A 12 V yard robot needs a panel on the rear of its frame to carry the main switch, where a hand can reach it. Measure from the frame's lower outer corner, inward and up. The frame has through holes for M4 screws at 31.5 and 61.5 mm inward, at heights of 9.5 and 200.5 mm, and at 9.5 mm inward, at heights of 25, 55, 155 and 185 mm. The switch, with an M12 bush for panels up to 6 mm thick, belongs at 42.5 mm inward and 165 mm up; its live tabs point into the frame. A suspension post begins 70 mm inward. The robot works outdoors on dewy evenings, and one panel is needed a year.

The panel sits around live switch tabs, so I want an insulator, and a flat one needs no tooling for a single piece. Laser-cut acrylic, 5 mm thick, does both and suits the switch's bush.

The outline is 69 × 210 mm. That leaves 1 mm to the suspension post and covers both rows of frame screws. The innermost screw holes keep 5.2 mm of acrylic to the edge.

Eight 4.5 mm holes give the M4 screws 0.25 mm of play all round, which takes up small errors in a drilled frame. The switch hole is 12.4 mm, so the M12 bush drops in and its own nut clamps it. The corners are rounded to 2 mm because sharp ones chip and scratch hands.

CAD program (build123d, mm):

```python
"""Switch plate."""

from build123d import *

CLEAR = {3: 3.4, 4: 4.5, 5: 5.5, 6: 6.6, 8: 9}  # clearance holes by thread
TUBE = 19.05
HALF = TUBE / 2
ANGLE = 31.75
FRAME_W = 229
Z_BASE = 280
Y_SIDE = FRAME_W / 2
Z_LOW = Z_BASE + HALF
Z_MID = 480.5
BRACE_HOLES = (22, 52)  # from the corner's centre
END_BRACE_HOLES = (15.5, 45.5)  # on the uprights: staggered, so that crossing screws pass each other, with room for a socket over the rail
PLATE_T = 5
PLATE_H = Z_MID + HALF - Z_BASE
SWITCH_Y, SWITCH_Z, SWITCH_BUSH = 72, 445, 12
GAP = 3.2  # between an arm and what it hangs on
Y_REAR_POST = HALF + GAP


def plate(x0, y0, x1, y1, thickness, holes, corner=2):
    """holes: (x, y, d)"""
    with BuildPart() as piece:
        with BuildSketch():
            with Locations(((x0 + x1) / 2, (y0 + y1) / 2)):
                RectangleRounded(x1 - x0, y1 - y0, corner)
            for x, y, d in holes:
                with Locations((x, y)):
                    Circle(d / 2, mode=Mode.SUBTRACT)
        extrude(amount=thickness)
    return piece.part


PLATE_RAIL_HOLES = [(HALF + o, z - Z_BASE, CLEAR[4]) for o in BRACE_HOLES for z in (Z_LOW, Z_MID)]
SWITCH_PLATE_W = Y_SIDE - Y_REAR_POST - ANGLE - 1

upright = [(HALF, z, CLEAR[4]) for o in END_BRACE_HOLES for z in (HALF + o, Z_MID - Z_BASE - o)]

result = plate(0, 0, SWITCH_PLATE_W, PLATE_H, PLATE_T, PLATE_RAIL_HOLES + upright + [(Y_SIDE - SWITCH_Y, SWITCH_Z - Z_BASE, SWITCH_BUSH + 0.4)])
```
